- Holds the edge of an aluminium beam down on a flat seat, without a hole through the beam.
- Datum: the seat's surface at the beam's side face.
- The beam has a side groove from 6 to 17 mm up and 5 mm deep. The ledge below the groove is what may be pressed.
- One M8 screw enters the seat 10 mm out from the beam. It is drawn to about 15 kN.
- The seat's flat surface extends 22 mm out from the beam.
- A hard stop of the machine can lift the beam's edge with 5 kN at one clamp.
- The beam's side may not be pushed sideways, since pins locate it.
- Indoors and dry. Needed: 24 a year.

The clamp has to press on the ledge whatever the small errors in height, so it works as a lever. A 3.5 mm heel stands on the seat, a toe stands on the ledge, and 1 mm of air lies under the screw.

The heel's middle is 8.25 mm from the screw and the toe's is 12 mm. The toe therefore gets 8.25 / 20.25, or two fifths, of the screw's force: 6.1 kN from 15 kN, above the 5 kN lift.

It is milled from 6061-T6, 40 long and 16 high. The weakest section is at the 9 mm screw hole, where 31 x 15 mm remain: 6.1 kN x 12 mm gives about 63 MPa. The toe is 10 mm high and enters the groove by 4 mm. That leaves 1 mm to the groove's floor, and the step leaves 1 mm to the beam's side, so nothing pushes sideways.

The part in CadQuery (millimetres):

```python
"""Beam clamp. A lever: it stands on its heel and on the beam's ledge, with air under the screw, so that two fifths of the screw's force hold the beam."""

import cadquery as cq

CLEARANCE = {3: 3.4, 4: 4.5, 5: 5.5, 6: 6.6, 8: 9, 10: 11}  # ISO 273, medium
NOTCH_Z = 6
NOTCH_D = 5
CLAMP_L, CLAMP_W, CLAMP_H = 40, 20, 16
CLAMP_HEEL = 3.5
CLAMP_GAP = 1


def block(x0, x1, y0, y1, z0, z1):
    return cq.Workplane("XY", origin=(x0, y0, z0)).box(x1 - x0, y1 - y0, z1 - z0, centered=False)


clamp = (
    block(-CLAMP_L / 2, CLAMP_L / 2, CLAMP_GAP - NOTCH_D, CLAMP_W, 0, CLAMP_H)
    .edges("|Z")
    .fillet(2)
    .cut(block(-CLAMP_L, CLAMP_L, -NOTCH_D, CLAMP_GAP, 0, NOTCH_Z))
    .cut(block(-CLAMP_L, CLAMP_L, 0, CLAMP_W - CLAMP_HEEL, 0, CLAMP_GAP))
    .faces(">Z")
    .workplane(origin=(0, CLAMP_W / 2, CLAMP_H))
    .hole(CLEARANCE[8])
)

result = clamp
```
